A 3 W mercury lamp stands upright in a metal housing on the side of a laboratory instrument. Its well needs a cover that stops all 254 nm light, can be earthed to the housing, and comes off with a hex key when the lamp is changed.

Measure x outward from the instrument's panel and y from the lamp's axis. The housing's flat top reaches from x 0 to 48 and y -18 to 18, with its two edges along x rounded by 2 mm. The well is a round-ended recess, 39 mm along x and 15 along y, centred at x 24. The lamp's cap ends 0.3 mm below the top. M3 threads are at (10, -11) and (38, 11). The panel must not be scratched when the cover goes on. Quantity: 600 a year.

Many plastics age under 254 nm light and cannot be earthed, so the cover is steel: DC01, 1.5 mm, cut flat by laser and powder-coated. It needs no fold, because the housing's top is flat and the lamp ends below it.

The plate is 45.7 x 32 mm. It starts 0.3 mm from the panel and ends 2 mm inside the housing's other edges, so it does not overhang. Round the well it overlaps the top by 4.2 mm at the panel, 2.5 mm at the outer end and 8.5 mm at the sides, which leaves the light no straight way out.

Two 3.4 mm holes match the threads, on opposite sides of the well, so the plate is held down across it. Toothed washers under the screw heads can bite through the coat and earth it. The corners are rounded by 1 mm for the fingers.

The part in OpenSCAD (millimetres):

```openscad
// Lamp lid.

$fn = 96;
eps = 0.01;

CLEAR_M3 = 3.4;

SHEET = 1.5;
CORNER_R = 1;
OPTICS_W = 36;
LAMP_BLOCK = 48;
LAMP_X = 24;
LID_SCREWS = [[LAMP_X - 14, -11], [LAMP_X + 14, 11]];

x0 = 0.3;
x1 = LAMP_BLOCK - 2;
y0 = 2 - OPTICS_W / 2;
y1 = OPTICS_W / 2 - 2;

difference() {
    linear_extrude(SHEET)
        offset(r = CORNER_R)
            offset(delta = -CORNER_R)
                translate([x0, y0])
                    square([x1 - x0, y1 - y0]);

    for (p = LID_SCREWS)
        translate([p.x, p.y, -eps])
            cylinder(d = CLEAR_M3, h = SHEET + 2 * eps);
}
```
